A small racing robot needs a wheel hub that fits over the end of its gearmotor, so that the tyre runs close to the motor's bearing. Take z = 0 at the hub's inner face, outwards along the shaft.

The gearbox, 12 x 10 mm in section, reaches in to z = 7.9. A boss 3.9 mm round stands 0.6 mm further. The shaft is 3 mm round with a flat 1 mm from its axis, and ends at z = 17.2. A fixed motor clamp, inside an 18 mm circle, reaches in 0.6 mm.

The tyre is soft rubber, 19 mm wide, with a 23.9 mm bore and a groove of 25.9 mm, 12 mm wide, in its middle. It must be stretched by 1.6 mm on the diameter, and must not creep sideways. Speed is 3000 rpm, torque 10 N mm and wheel load 0.84 N. The hub must come off with a hand key. Quantity: 1000 a year.

At 3000 rpm the bore and the tyre seat must run true to each other, and the fixing needs a durable thread. Turned 6061-T6 aluminium gives both without a mould.

The seat is 25.5 mm, with a 27.5 x 12 mm rib whose square shoulders key the tyre's groove. The hub is 22 mm long, 1.5 mm beyond the tyre each side.

Inside, a 16.5 mm recess clears the gearbox's corners by at least 0.4 mm and its face by 0.5 mm. The mouth opens to 19 mm for the clamp. A 1 mm lead at the bore guides the shaft in and clears the boss.

An M3 set screw at z = 13 bears on the shaft's flat. It is under the tyre, which is slipped off to reach it. The outer face is dished at 30 degrees and has nine blind 2.8 mm holes, which remove only half a gram.

CAD program (CadQuery, mm):

```python
"""Hub. The bore is 3 H7, for the gearmotor's D-shaft; the recess takes the gearbox."""

import math
import cadquery as cq

SHAFT_D = 3
HUB_D = 25.5
HUB_L = 22
RIB_D, RIB_W = 27.5, 12  # a rib with square shoulders keys the tyre on the hub
RIB_Z = (HUB_L - RIB_W) / 2
MOUTH_D, MOUTH_L = 19, 2
RECESS_D, RECESS_L = 16.5, 8.4  # clears the corners of the 12 x 10 gearbox by 0.4 and its face by 0.5
BORE_LEAD = 1  # leads the shaft in and clears the gearbox's boss
DISH_D, DISH_FLOOR_D, DISH_ANGLE = 20, 7, 30
DISH_DEPTH = (DISH_D - DISH_FLOOR_D) / 2 * math.tan(math.radians(DISH_ANGLE))
FACE_HOLE_D, FACE_HOLE_CIRCLE, FACE_HOLE_DEPTH = 2.8, 15, 5
FACE_HOLE_ANGLES = [group + step for group in (30, 150, 270) for step in (-30, 0, 30)]
SET_SCREW_Z = 13
HUB_CHAMFER, RIM_CHAMFER = 0.3, 0.7

r, rib, rim, c = HUB_D / 2, RIB_D / 2, RIM_CHAMFER, HUB_CHAMFER
bore, mouth, recess, floor = SHAFT_D / 2, MOUTH_D / 2, RECESS_D / 2, HUB_L - DISH_DEPTH
hub = (
    cq.Workplane("XZ")
    .polyline([
        (mouth + c, 0), (r - rim, 0), (r, rim), (r, RIB_Z), (rib, RIB_Z), (rib, RIB_Z + RIB_W), (r, RIB_Z + RIB_W),
        (r, HUB_L - rim), (r - rim, HUB_L), (DISH_D / 2, HUB_L), (DISH_FLOOR_D / 2, floor), (bore, floor), (bore, RECESS_L + BORE_LEAD),
        (bore + BORE_LEAD, RECESS_L), (recess, RECESS_L), (recess, MOUTH_L + c), (recess + c, MOUTH_L), (mouth, MOUTH_L), (mouth, c),
    ])
    .close()
    .revolve(360, (0, 0), (0, 1))
)

face_holes = [
    (FACE_HOLE_CIRCLE / 2 * math.cos(math.radians(angle)), FACE_HOLE_CIRCLE / 2 * math.sin(math.radians(angle)))
    for angle in FACE_HOLE_ANGLES
]
hub = (
    hub.copyWorkplane(cq.Workplane("XY", origin=(0, 0, HUB_L)))
    .pushPoints(face_holes)
    .hole(FACE_HOLE_D, FACE_HOLE_DEPTH)
)

set_screw = (
    cq.Workplane("XZ", origin=(0, rib, SET_SCREW_Z))
    .circle(3 / 2)  # M3
    .extrude(rib - 0.3)
)

result = hub.cut(set_screw)
```
